A rolling rubber diaphragm in an air regulator needs a reinforcement that carries the pressure. The rubber, 0.8 mm thick in the fold, is moulded onto its underside afterwards. Heights count from the floor of the diaphragm's recess.
- At the centre it lies under an 18 mm piston with its face at 2.05 mm, round a 9 mm stud.
- Outside, it runs in a 25 mm bore and is clamped under a face at 1.6 mm. The rubber's outer bead is 29 mm across.
- Between piston and bore the diaphragm folds upward. The piston moves down 2.5 mm, and the fold must roll without stretching.
- Pressure from below is normally up to 8 bar, and 15 bar if the valve sticks.
- Neither edge may pull out of its rubber bead.
- Air carries water and some oil, at 0 to 45 °C. Quantity: 50,000 a year.

Pressure tries to blow the fold up through the 3.5 mm gap between piston and bore. At 15 bar the pull round it is 1.5 × 1.75 = 2.6 N per mm of edge. In 0.8 mm of rubber alone that is 3.3 MPa, and the fold would balloon. A fabric 0.25 mm thick takes it at about 10 MPa and still bends easily.

The fabric is pressed on a tool to its final shape before the rubber goes on, so the fold rolls instead of stretching. It lies on the upper side, against piston and bore, and bridges the gap in a half circle of 1.75 mm radius.

The outer wall runs straight for 1.7 mm below the fold. When the piston drops 2.5 mm the fold follows by half, 1.25 mm, and 0.45 mm of straight wall is left.

Both edges turn down to 0.8 mm, at the 9 mm hole and the 29 mm rim. Each hem is bonded along the face of a bead, which anchors it.

The model, in build123d:

```python
"""Diaphragm ply. Polyester fabric on the upper side, against piston and bore; it carries the pressure across the fold, and is turned down into both beads."""

from build123d import *

CHAMBER_R = 12.5
BEAD_GLAND = 1.6
BEAD_R = 14.5
MEMBRANE = 1.05
PLY = 0.25
PISTON_R = 9
FOLD_Z = 3.3
STUD_D = 9
FREE_TRAVEL = 1  # height of the rubber's underside beneath the piston, from the recess's floor
HEM_Z = BEAD_GLAND / 2


def fold_line(depth):
    """The diaphragm's upper face, or a line so far under it, from the hole to the rim."""
    hole, inner, outer, edge = STUD_D / 2 + depth, PISTON_R + depth, CHAMBER_R - depth, BEAD_R - depth
    floor, rim = FREE_TRAVEL + MEMBRANE - depth, BEAD_GLAND - depth
    Polyline((hole, HEM_Z), (hole, floor), (inner, floor), (inner, FOLD_Z))
    ThreePointArc((inner, FOLD_Z), ((inner + outer) / 2, FOLD_Z + (outer - inner) / 2), (outer, FOLD_Z))
    Polyline((outer, FOLD_Z), (outer, rim), (edge, rim), (edge, HEM_Z))


with BuildPart() as ply:
    with BuildSketch(Plane.XZ):
        with BuildLine():
            for depth, hem in ((0, STUD_D / 2), (PLY, BEAD_R - PLY)):
                fold_line(depth)
                Line((hem, HEM_Z), (hem + PLY, HEM_Z))
        make_face()
    revolve(axis=Axis.Z)

result = ply.part
```
